Needed 300 times a year, this part sits on a servo motor's shaft and drives the wheel that rolls a robot's forearm. All heights count from the motor's mounting face. The shaft is 22 mm across and ends at 45 mm, with an M6 thread in its end, a 6 mm key whose top lies 13.5 mm from the axis, and a collar up to 6 mm. The wheel has 80 teeth of module 2 and 20°, stands 100 mm off the shaft's axis, and spans 28 to 48 mm. Motor and pinion go in together through a 56 mm hole. The motor gives 10 N m steadily and 24 at peak, at up to 2,300 rpm and in both directions, in grease.

Module and centre distance give 20 teeth, 44 mm over the tips, which passes the 56 mm hole. The teeth run from 26 to 49 mm, so they cover the wheel with 2 mm over on one side and 1 mm on the other.

The pinion ends 4 mm beyond the shaft. A washer and screw in the shaft's end therefore press on the pinion and hold it against the collar, while the key takes the torque. Below the teeth the hub is 34 mm across, just under the 35 mm root circle, so the hob runs out freely. Over the keyway's corners 3.4 mm of steel remains under the tooth roots.

At peak the tooth force is 24/0.02 = 1,200 N, about 1,200/(20 × 2 × 0.32) = 94 MPa at the root. 16MnCr5 is turned, hobbed, broached and case-hardened for wear, and the bore is ground last.

The part in FreeCAD (millimetres):

```python
"""Roll pinion."""

import math
import FreeCAD as App
import Part
from FreeCAD import Vector

COLLAR_HIGH = 6
BACKLASH = 0.12

# Motor shaft
shaft = 22
key = 6
key_top = 13.5

# Roll stage
module = 2
pinion = 20
pinion_length = 43
pinion_width = 23
hub = 34

edge = 0.5


def polar(r, angle):
    return Vector(r * math.cos(math.radians(angle)), r * math.sin(math.radians(angle)), 0)


def gear_outline(module, teeth):
    """Involute teeth of 20 degrees, the first one on X."""
    pitch = module * teeth / 2
    base, tip, root = pitch * math.cos(math.radians(20)), pitch + module, pitch - 1.25 * module

    def involute(r):
        a = math.acos(min(base / r, 1))
        return math.degrees(math.tan(a) - a)

    def half(r):
        return 90 / teeth - math.degrees(BACKLASH / 2 / pitch) + involute(pitch) - involute(r)

    flank = [(r, half(r)) for r in (max(base, root), pitch, tip)]
    edges = []
    for k in range(teeth):
        middle = 360 * k / teeth
        rising = [polar(r, middle - a) for r, a in flank]
        falling = [polar(r, middle + a) for r, a in reversed(flank)]
        feet = [polar(root, middle + side * half(root)) for side in (-1, 1)]
        following = polar(root, 360 * ((k + 1) % teeth) / teeth - half(root))
        edges += [
            Part.LineSegment(feet[0], rising[0]).toShape(),
            Part.Arc(*rising).toShape(),
            Part.LineSegment(rising[-1], falling[0]).toShape(),
            Part.Arc(*falling).toShape(),
            Part.LineSegment(falling[-1], feet[1]).toShape(),
            Part.LineSegment(feet[1], following).toShape(),
        ]
    return Part.Wire(edges)


end = COLLAR_HIGH + pinion_length

gear = Part.makeCylinder(hub / 2, pinion_length, Vector(0, 0, COLLAR_HIGH))
teeth = Part.Face(gear_outline(module, pinion)).extrude(Vector(0, 0, pinion_width))
teeth.translate(Vector(0, 0, end - pinion_width))
gear = gear.fuse(teeth).removeSplitter()

# The bore, with a chamfer on each end
r = shaft / 2
profile = Part.makePolygon([
    Vector(0, 0, COLLAR_HIGH),
    Vector(r + edge, 0, COLLAR_HIGH),
    Vector(r, 0, COLLAR_HIGH + edge),
    Vector(r, 0, end - edge),
    Vector(r + edge, 0, end),
    Vector(0, 0, end),
    Vector(0, 0, COLLAR_HIGH),
])
bore = Part.Face(profile).revolve(Vector(0, 0, 0), Vector(0, 0, 1), 360)
gear = gear.cut(bore)

keyway = Part.makeBox(key_top + 0.3, key, end, Vector(0, -key / 2, 0))
gear = gear.cut(keyway).removeSplitter()

result = gear
Part.show(result)
```
